Several things hang on the round legs of a spraying drone: the tank, the pump's bracket and the main plug. Each is held by screws that draw a cap against the leg, with a matching half on the other side. Design the cap, so that one piece serves all ten places.

- Leg: thin-walled tube, 20 mm outside; its axis is the datum.
- Two M5 screws cross the leg's direction, 14.5 mm to each side of the axis.
- At the tank the screws enter inserts that may stand half a millimetre out of place.
- The bracket and the plug's flange lie flat on the cap's outer face.
- Worst load: 400 N on each screw in a hard landing.
- Wet with pesticide, outdoors.
- 4,000 a year.

With 4,000 a year of one section, an extrusion pays: 6063-T6 bar, sawn into 20 mm lengths, with two holes drilled. Milling each from solid would cut the same groove 4,000 times.

The section is 38 mm wide with a half-round groove of 10 mm radius for the leg. Its outer face lies 12.5 mm from the leg's axis, which leaves 2.5 mm of metal over the crown and a flat seat for bracket or plug. The inner faces stop 0.3 mm short of the axis, so two halves leave a gap of 0.6 mm and the screws always pull on the leg.

The holes are 6.1 mm for an M5 screw. That gives 0.55 mm of freedom every way, enough for a stray insert. With the hole 14.5 mm out, 1.45 mm of metal remains on each side of it, toward the groove and toward the edge.

The model, in CadQuery:

```python
"""Leg clamp."""

import cadquery as cq

CLAMP_GAP = 0.3
LEG_D = 20
SADDLE_W = 38
SADDLE_L = 20
SADDLE_BOLT = 14.5
CLAMP_CAP_H = 12.5
SADDLE_HOLE = 6.1  # oversize for M5: the inserts stray as the tank shrinks

leg = cq.Workplane("XY").circle(LEG_D / 2).extrude(SADDLE_L, both=True)

clamp = (
    cq.Workplane("XY")
    .box(SADDLE_W, CLAMP_CAP_H - CLAMP_GAP, SADDLE_L)
    .translate((0, (CLAMP_CAP_H + CLAMP_GAP) / 2, 0))
    .edges("|Z")
    .fillet(1.5)
    .cut(leg)
    .faces(">Y")
    .workplane(origin=(0, 0, 0))
    .pushPoints([(-SADDLE_BOLT, 0), (SADDLE_BOLT, 0)])
    .hole(SADDLE_HOLE)
)

result = clamp
```
